One side wall of a drone's electronics bay carries the power socket of its tether and one latch of its canopy. It stands between two horizontal plates 64 mm apart, each 3 mm thick with slots of 20.6 x 2.3 mm at 62 mm to either side of the wall's middle, and between two arm blocks that leave 184.7 mm at the narrowest. The latch is 18 mm wide, sits on the middle, pulls up with at most 300 N and takes M3 screws 6 and 22 mm above mid-height; the socket has an M32 thread, a 38 mm flange outside and a 36 mm nut inside, and its plug's ring is 40 mm across and turned by hand. Rain and spray must stay out. The tether carries 1000 V DC, and its earth core ends on a screw in the lower plate. Sixty are needed a year.

With slots above and below, the wall can hold itself, so it needs no screws or bent flanges. I cut it flat by laser from 2 mm 5052-H32 and paint it. The body is 184 x 63.7 mm, which leaves a thin joint all round for sealant. Tabs 20 mm wide, two above and two below, make it 69 mm high overall, so each reaches 2.5 mm into its 3 mm plate and ends below the surface. The latch's 300 N goes from the wall's upper edge into the plate above.

The socket's hole is 32.3 mm, centred 50 mm from the middle at mid-height. That is halfway between the edge of the latch and the end of the wall, and leaves 21 mm between latch and plug ring for fingers. The latch screws get 3.4 mm holes.

The wall has an earth screw of its own. Paint and sealant part it from both plates, so without one a chafed lead behind the socket could put 1000 V on the wall and its latch, which people touch. The screw's 4.5 mm hole is at mid-height, 50 mm from the middle on the side away from the socket, with a patch 12 mm across left bare round it on the inside. An M4 screw there, its head bedded in sealant outside and a lock nut inside, holds a 4 mm² lead to the earth screw in the lower plate. The latch sits on paint, so I also leave 8 mm bare round each of its holes on the inside: the heads of its screws bear on metal there and earth it through the wall.

The model, in build123d:

```python
"""Socket panel."""

from build123d import *

CLEAR = {3: 3.4, 4: 4.5, 5: 5.5, 6: 6.6}  # clearance holes, ISO 273 medium
DECK_T = 3
DECK_GAP = 64
DECK_TOP = DECK_GAP / 2 + DECK_T
PANEL_T = 2
PANEL_L = 184
PANEL_PLAY = 0.3
TAB_W, TAB_AT = 20, 62  # tabs of the panels in slots of the decks
CATCH_SCREWS = (6, 22)
SOCKET_AT = 50
SOCKET_D = 32
EARTH_HOLE_AT = -50  # screw M4 for the earth lead; no paint inside for 12 across round it, and 8 round the latch screws
holes = [(CLEAR[3], [(0, z) for z in CATCH_SCREWS]), (SOCKET_D + 0.3, [(SOCKET_AT, 0)]), (CLEAR[4], [(EARTH_HOLE_AT, 0)])]

with BuildPart() as wall:
    with BuildSketch():
        Rectangle(PANEL_L, DECK_GAP - PANEL_PLAY)
        with Locations((-TAB_AT, 0), (TAB_AT, 0)):
            RectangleRounded(TAB_W, 2 * DECK_TOP - 1, 1)
        for d, places in holes:
            with Locations(*places):
                Circle(d / 2, mode=Mode.SUBTRACT)
    extrude(amount=PANEL_T)

result = wall.part
```
